Two releases in a circuit breaker, a magnet's striker and a heated strip, must lift the same latch, and this slide joins them; on a short circuit it also knocks the contact arm open. With heights from its rest on the magnet's core and depths from the middle plane, the 2 mm striker pushes up at the centre through 2.8 mm, the latch's paddle waits at 2 mm height and 1.1 to 4 mm depth on the cover side, the closed arm, 1.5 mm thick, at 9 mm height on the middle plane, and the strip's top face, 3 mm wide, at 26.4 mm, its tip 3.5 mm forward of the striker. The contact carrier fills the base side to 3.8 mm depth, housing floors lie 7.5 mm off on both sides with guides that rise 3 mm from them, 3.4 mm apart at 0.2 to 7.2 and 25.5 to 32.5 mm height, everything loads from the cover side, and 2,000,000 are needed yearly.

The strip pulls from the top and the striker pushes from below, with the contact mechanism between them. A 3 × 3 mm post therefore runs up the base side, 0.5 mm clear of the carrier, and fingers reach from it across the mechanism at both ends.

The lower finger lies on the core. Its crest, 0.8 mm wide, lifts the paddle. A hammer 1.8 mm wide rises from it to 6.8 mm, directly above the striker, so the blow goes straight through. It meets the arm after 9 - 6.8 = 2.2 mm of lift, when the latch has already been moved.

The upper finger has a hook that lies over the strip's tip. Both fingers reach to 0.2 mm from the cover's floor, so guides in both halves of the housing keep the slide upright.

All fingers point the same way. The slide can be injection moulded without side cores, and the other pieces load over it. Glass-filled PBT keeps its length in damp air, and with it the setting of the thermal trip.

CAD program (OpenSCAD, mm):

```openscad
// Trip slide, lying on its side: Y is the height above the core, Z the depth from the
// middle plane, positive toward the cover. X = 0 is the striker's axis; forward is -X.

$fn = 96;

DRAFT = 0.6;
HALF = 8.9;
WALL = 1.4;
FLOOR = HALF - WALL;
CARRIER_LOW = -3.8;
COIL_Y = -34.6;
PLUNGER_L = 10;
PLUNGER_Z = 21;
STROKE = 3;
CORE_L = 6.2;
CORE_HEAD_H = 0.8;
PLUNGER_TOP = PLUNGER_Z + PLUNGER_L;
CORE_Z = PLUNGER_TOP + STROKE;
CORE_TOP = CORE_Z + CORE_L + CORE_HEAD_H;
BIMETAL_FOOT = [-6.6, 66.6];
BIMETAL_L = 31.5;
BIMETAL_T = 0.8;
SLIDE_W = 3;
HAMMER_H = 6.8;

hook = BIMETAL_FOOT[1] + BIMETAL_T - CORE_TOP;
half = SLIDE_W / 2;
face = CARRIER_LOW - 0.5;
tip = BIMETAL_FOOT[0] - BIMETAL_L - COIL_Y;
eps = 0.001;

// Extrudes a convex outline from one level to another, narrowing by the draft.
module layer(start, end) {
    h = abs(end - start);
    translate([0, 0, start])
        mirror([0, 0, end < start ? 1 : 0])
            hull() {
                linear_extrude(eps) children();
                translate([0, 0, h - eps])
                    linear_extrude(eps)
                        offset(delta = -h * tan(DRAFT)) children();
            }
}

// An upright bar with its two top corners rounded.
module hammer(width, low, high, radius) {
    hull() {
        translate([-width / 2, low]) square([width, high - radius - low]);
        for (side = [-1, 1])
            translate([side * (width / 2 - radius), high - radius]) circle(radius);
    }
}

union() {
    layer(face, 0.2 - FLOOR)
        translate([-half, 0]) square([SLIDE_W, hook + 1.8]);

    // its crest lifts the paddle, in line with the striker
    layer(face, FLOOR - 0.2)
        polygon([[-half, 0], [half, 0], [half, 1], [0.4, 2], [-0.4, 2], [-half, 1]]);

    // hammer
    layer(face, 0.6)
        hammer(1.8, 1, HAMMER_H, 0.8);

    layer(face, FLOOR - 0.2)
        translate([-half, hook + 0.3]) square([SLIDE_W, 1.5]);

    // over the bimetal's tip
    layer(face, 1.8)
        polygon([[tip, hook], [0, hook], [0, hook + 1.7], [-half, hook + 1.7], [tip, hook + 0.9]]);
}
```
